The reference room of a vacuum gauge is pumped out through this part, baked at 250 °C, and then closed for good. The room must stay below 0.00001 mbar for years, with no valve and no polymer.

Heights are from the floor of the part's seat in the nickel-alloy cover:
- The seat is 3.3 mm in diameter and 2.5 mm deep. A 2 mm vent hole opens in its floor.
- After closing, a plate with a 6.4 mm hole on the same axis is lowered over the part and lies from 2.5 to 4.4 mm.
- A circuit board's underside is at 12.4 mm. Nothing may touch it.
- The joint to the cover is made before pumping and must stand the bake.
- The closed gauge runs at 100 °C.

We need 3,000 a year.

Closing without a valve means squeezing the tube until its walls weld to each other cold. Oxygen-free copper is soft and clean enough for that, and it brazes well to the cover in a vacuum furnace.

The tube is 3.2 mm outside with a 0.6 mm wall. It drops into the 3.3 mm seat with 0.05 mm a side for braze, and its 2 mm bore matches the vent. I saw it from stock tube, with extra length for the pump that the pinch cuts off.

The first 4.5 mm stay round, so the tool doesn't work on the brazed joint. The tube then flattens over 3 mm and ends in a 2 mm pinch, 9.5 mm above the seat floor and 2.9 mm below the board. Flattened, it is 5.3 mm wide and 1.2 mm thick, so the plate's 6.4 mm hole still passes over it.

A pinch left 1.2 mm thick would not seal: that is just the two 0.6 mm walls laid together, and copper welds cold only when it is squeezed much thinner. So the 2 mm pinch thins from 1.2 mm to a sharp edge at 9.5 mm, which is what jaws rounded to a 3.5 mm radius leave when they squeeze until the tube parts. The last 1 mm is under 0.35 mm thick, and the edge itself is drawn at 0.05 mm.

CAD program (build123d, mm):

```python
"""Evacuation tube."""

from math import pi
from build123d import *

EXHAUST_D = 3.2
EXHAUST_WALL = 0.6
EXHAUST_L = 9.5
PINCH_FROM, PINCH_L = 4.5, 2
JAW_R, PINCH_EDGE = 3.5, 0.05
UP = (Align.CENTER, Align.CENTER, Align.MIN)


def rod(d, z0, z1, mode=Mode.ADD):
    with Locations((0, 0, z0)):
        Cylinder(d / 2, z1 - z0, align=UP, mode=mode)


def bore(d, z0, z1, at=((0, 0),)):
    with Locations(*at):
        rod(d, z0, z1, Mode.SUBTRACT)


r, flat, top = EXHAUST_D / 2, pi * (EXHAUST_D - EXHAUST_WALL) / 4 + EXHAUST_WALL, EXHAUST_L - PINCH_L
with BuildPart() as p:
    rod(EXHAUST_D, 0, PINCH_FROM)
    bore(EXHAUST_D - 2 * EXHAUST_WALL, 0, PINCH_FROM)
    for less, thin, mode in ((0, EXHAUST_WALL, Mode.ADD), (EXHAUST_WALL, 0.05, Mode.SUBTRACT)):
        with BuildSketch(Plane.XY.offset(PINCH_FROM)):
            Circle(r - less)
        with BuildSketch(Plane.XY.offset(top)):
            Ellipse(flat - less, thin)
        loft(mode=mode)
    with BuildSketch(Plane.XY.offset(top)):  # cold-welded pinch
        Ellipse(flat, EXHAUST_WALL)
    extrude(amount=PINCH_L)
    with Locations(*[(0, k * (JAW_R + PINCH_EDGE / 2), EXHAUST_L) for k in (-1, 1)]):  # rounded jaws thin it to a sharp edge
        Cylinder(JAW_R, 3 * EXHAUST_D, rotation=(0, 90, 0), mode=Mode.SUBTRACT)

result = p.part
```
